In a robot's swing drive, a motor pinion turns a hollow shaft through this gear. 200 are made a year.

Heights are from the shoulder on the hollow shaft, along its axis.
- Pinion: module 2.5, 22 teeth, 20°, straight, at 150 centre distance. Its teeth run from -3 to 28, and are thinned by 0.12 for backlash.
- Shaft: 120 diameter above a shoulder of 130. Its key is 12 wide, stands 3 proud and runs from 0 to 25.
- A bearing sits on the same shaft from 33 up, with a spacer below it that clamps the gear.
- Peak torque at the pinion is 47 N m, in both directions, at up to 3,830 rpm.
- The drive reverses with every cycle, so backlash must be small but never zero.
- It runs in oil.

The centre distance settles the teeth: 2 x 150 / 2.5 - 22 = 98, on a pitch circle of 245.

The peak tooth force is 47 N m / 27.5 mm = 1.7 kN. Over a face 25 wide that is about 62 MPa at the tooth root (form factor 0.44), which is modest. Wear over constant reversals matters more, so the gear is 16MnCr5, hobbed and case-hardened. Hardening warps bore and teeth alike, so the bore is ground afterwards, centred on the pitch circle, and then the flanks from the bore. They meet at up to 11 m/s, too fast for teeth left as hardened.

The face is 25 wide and sits between the ends of the pinion's teeth with 3 mm over on each side, so small errors in height don't matter. That leaves 8 mm for the spacer.

The bore is 120.02, a close sliding fit, and the keyway is 12 wide and 3.3 deep. The key bears 209 N m / 60 mm over 3 x 25 mm, or 46 MPa. The teeth are thinned by 0.12, which with the pinion's 0.12 gives a backlash of 0.24. The body is a plain disc.

The part in build123d (millimetres):

```python
"""Swing wheel."""

import math
from build123d import *

SLIP = 0.02


def polar(r, angle, x=0, y=0):
    return x + r * math.cos(math.radians(angle)), y + r * math.sin(math.radians(angle))


MODULE = 2.5
WHEEL_Z = 98
GEAR_W = 25
BACKLASH = 0.12


def rod(d, lo, hi, x=0, y=0):
    return Solid.make_cylinder(d / 2, hi - lo, Plane((x, y, lo)))


def keyway(d, width, depth, lo, hi, turn=0):
    return Rot(0, 0, turn) * Solid.make_box(d / 2 + depth, width, hi - lo, Plane((0, -width / 2, lo)))


def gear_outline(teeth):
    """Involute teeth of 20 degrees, the first on +x."""
    pitch = MODULE * teeth / 2
    base, root, tip = pitch * math.cos(math.radians(20)), pitch - 1.25 * MODULE, pitch + MODULE
    involute = lambda r: math.tan(math.acos(min(base / r, 1))) - math.acos(min(base / r, 1))
    half = lambda r: math.degrees((math.pi * MODULE / 2 - BACKLASH) / (2 * pitch) + involute(pitch) - involute(r))
    radii, edges = (root, (root + tip) / 2, tip), []
    for k in range(teeth):
        a, b = 360 * k / teeth, 360 * (k + 1) / teeth
        edges += [Edge.make_three_point_arc(*(polar(r, a - half(r)) for r in radii)), Edge.make_line(polar(tip, a - half(tip)), polar(tip, a + half(tip))),
                  Edge.make_three_point_arc(*(polar(r, a + half(r)) for r in radii[::-1])), Edge.make_line(polar(root, a + half(root)), polar(root, b - half(root)))]
    return Face(Wire(edges))


with BuildPart() as wheel:
    extrude(gear_outline(WHEEL_Z), GEAR_W)
    add([rod(120 + SLIP, 0, GEAR_W), keyway(120, 12, 3.3, 0, GEAR_W)], mode=Mode.SUBTRACT)

result = wheel.part
```
